- One plate closes the top of two propeller ducts on one side of a small quadcopter, and ties them to the body.
- Datum: midway between the ducts, x along the craft, y toward the body.
- Ducts at (±47.3, 0): each has a neck of 82.9 mm that passes up through the plate, and below it an 86 mm flange that the plate must hold down.
- Posts of 3.5 mm under the plate, with M2 screws from above: (±90.8, 0), (±25.55, -37.7) and, at the body, (±25, 47.7).
- Foam round each duct reaches a radius of 50.7 mm and must meet a wall first.
- Worst load: a landing on the outer edge puts 600 N in the plate's plane, shared by the two body screws.
- 6,000 a year, for dry outdoor use.

The load lies in the plane, so a thin plate will do: 1.5 mm 7075-T6 aluminium, drilled and routed from sheet.

Each bore is 83.4 mm, which leaves 0.25 mm round the duct's neck and covers 1.3 mm of its flange. The rims are 92 mm across and 4.3 mm wide. They don't meet at the 94.6 mm spacing, so a web joins them, with 3 mm radii in its notches.

Ears of 3 mm radius carry the outer screws and end at 46.5 mm, 4.2 mm inside the foam. Two 6 mm lugs reach the body posts. Beside its 2.2 mm hole a lug has 3.8 × 1.5 mm left, and 300 N gives 53 MPa.

The rims alone are too weak for the landing, so the web reaches out to the lugs: the tips of its two notches lie 25 mm from the line through the ducts' centres. With the tips at 12 mm, a bare rim would leave the web 14 mm aside of the lug's screw, and 300 N would bend it with 4,200 N·mm. Its 4.3 × 1.5 mm have a section modulus of 4.6 mm³, which would give about 910 MPa against a yield point near 500 MPa. With the tips at 25 mm the worst bending is about 350 MPa, where rim and web together are 5.6 mm wide, and under 400 MPa with the direct load.

The thinnest place is the 0.7 mm between an ear's hole and the bore. I accept it, because the metal outside the hole is 1.9 mm wide.

The model, in CadQuery:

```python
"""Ring plate."""

from math import asin, atan2, cos, degrees, hypot, radians, sin
import cadquery as cq

MOTOR_X, MOTOR_Y = 47.3, 63.3
SPOKE_IN = 60  # each duct's own x axis leans toward the body, at this angle to the line between the ducts
POST_R = 43.5  # from a duct's centre to its two outer posts
MID_HOLE = (25, 15.6)
M2_CLEAR = 2.2
RING_T = 1.5
RIM_R, EAR_R, LUG_R, NOTCH_APEX, NOTCH_R = 46, 3, 3, 25, 3  # the notches are shallow, so that the web backs the rims as far as the lugs
RING_BORE = 83.4


def polar(r, angle):
    return r * cos(radians(angle)), r * sin(radians(angle))


POD_DUCTS = [(-MOTOR_X, 0), (MOTOR_X, 0)]
OUTER_SPOKES = (120, 240)
LEFT_POSTS = [(x - MOTOR_X, y) for x, y in (polar(POST_R, SPOKE_IN + a) for a in OUTER_SPOKES)]
POD_POSTS = LEFT_POSTS + [(-x, y) for x, y in LEFT_POSTS]
POD_LUGS = [(side * MID_HOLE[0], MOTOR_Y - MID_HOLE[1]) for side in (-1, 1)]


def figure_eight(rim_r, apex):
    """Two rims with the web between them, ears for the standoffs and lugs toward the body."""
    flank = degrees(asin(rim_r / hypot(MOTOR_X, apex)) - atan2(apex, MOTOR_X))
    touch_x, touch_y = MOTOR_X - rim_r * sin(radians(flank)), rim_r * cos(radians(flank))
    lug_x, lug_y = POD_LUGS[0]

    ears = cq.Workplane("XY").pushPoints(LEFT_POSTS).circle(EAR_R).extrude(RING_T)
    lug = (
        cq.Workplane("XY")
        .center(lug_x, 0.75 * lug_y)
        .slot2D(lug_y / 2 + 2 * LUG_R, 2 * LUG_R, 90)
        .extrude(RING_T)
    )
    eight = (
        cq.Workplane("XY")
        .moveTo(0, apex)
        .lineTo(-touch_x, touch_y)
        .threePointArc((-MOTOR_X - rim_r, 0), (-touch_x, -touch_y))
        .lineTo(0, -apex)
        .close()
        .extrude(RING_T)
        .union(ears)
        .union(lug)
        .mirror("YZ", union=True)
    )

    # every corner below the lugs' round ends is an inside corner
    face = eight.faces(">Z").val()
    notches = [v for v in face.Vertices() if v.Center().y < lug_y - LUG_R]
    outline = face.fillet2D(NOTCH_R, notches).outerWire()
    return (
        cq.Workplane("XY")
        .add(outline)
        .toPending()
        .extrude(-RING_T)
    )


holes = cq.Workplane("XY").pushPoints(POD_POSTS + POD_LUGS).circle(M2_CLEAR / 2).extrude(RING_T)
bores = cq.Workplane("XY").pushPoints(POD_DUCTS).circle(RING_BORE / 2).extrude(RING_T)

result = figure_eight(RIM_R, NOTCH_APEX).cut(holes).cut(bores)
```
